Where an arm's 70 mm tube enters a drone's motor pod, the pod's hollow metal section is open all round it, up to 50 mm sideways and 37.5 mm up and down from the tube's axis. This part shuts those openings against rain, dirt and insects, on M4 threads 50 mm sideways and 34 mm up and down from the axis. It goes on over the tube's end before the pod, lives in sun and rotor wash, bears no load, and 400 are needed a year.

The end face is flat and so is the job, which makes a mould hard to defend. I laser-cut the cover from 3 mm ASA sheet, which needs no tool and no paint outdoors. Three millimetres stay flat between screws 68 and 100 mm apart.

The middle hole is 70.8 mm, 0.4 mm clear of the tube all round: enough to slide along it during assembly, and too little for an insect. The outline is 162 by 109 mm with cut corners rounded to 3 mm. It covers the hollow section everywhere, and leaves 8 mm of sheet above and below the screws' centres. The four holes are 4.5 mm, so the M4 screws find their threads even when the tube sits a little off centre in the pod.

The model, in build123d:

```python
"""Rear cover."""

from build123d import *

TUBE_D = 70
COVER_SCREWS = [(y, z) for y in (-50, 50) for z in (-34, 34)]
COVER_OUTLINE = [(34, 54.5), (50, 42), (65, 42), (81, 20)]  # one quarter
COVER_T = 3
CLEARANCE = {3: 3.4, 4: 4.5, 5: 5.5, 6: 6.6, 8: 9, 10: 11, 12: 13}


def both_sides(half):
    """A closed outline from its half at +x."""
    return [*half, *((-x, *rest) for x, *rest in reversed(half))]


def outline(points, radius=0, plane=Plane.XY):
    """A polygon, its corners rounded; a point may name a radius of its own as a third value."""
    radii = [p[2] if len(p) > 2 else radius for p in points]
    with BuildSketch() as shape:
        with BuildLine():
            Polyline([p[:2] for p in points], close=True)
        make_face()
        for r in sorted(set(radii) - {0}):
            corners = [Vector(*p[:2]) for p, own in zip(points, radii) if own == r]
            fillet([v for v in shape.vertices() if any((Vector(v) - c).length < 1e-6 for c in corners)], r)
    face = shape.sketch.face()
    return plane * (face if face.normal_at().Z > 0 else -face)


def quartered(quarter):
    """A closed outline from its quarter at +x, +y, listed from the top toward the side."""
    return both_sides([*quarter, *((x, -y, *rest) for x, y, *rest in reversed(quarter))][::-1])


with BuildPart() as cover:
    with BuildSketch():
        add(outline(quartered(COVER_OUTLINE), 3))
        Circle(TUBE_D / 2 + 0.4, mode=Mode.SUBTRACT)
        with Locations(COVER_SCREWS):
            Circle(CLEARANCE[4] / 2, mode=Mode.SUBTRACT)
    extrude(amount=COVER_T)

result = cover.part
```
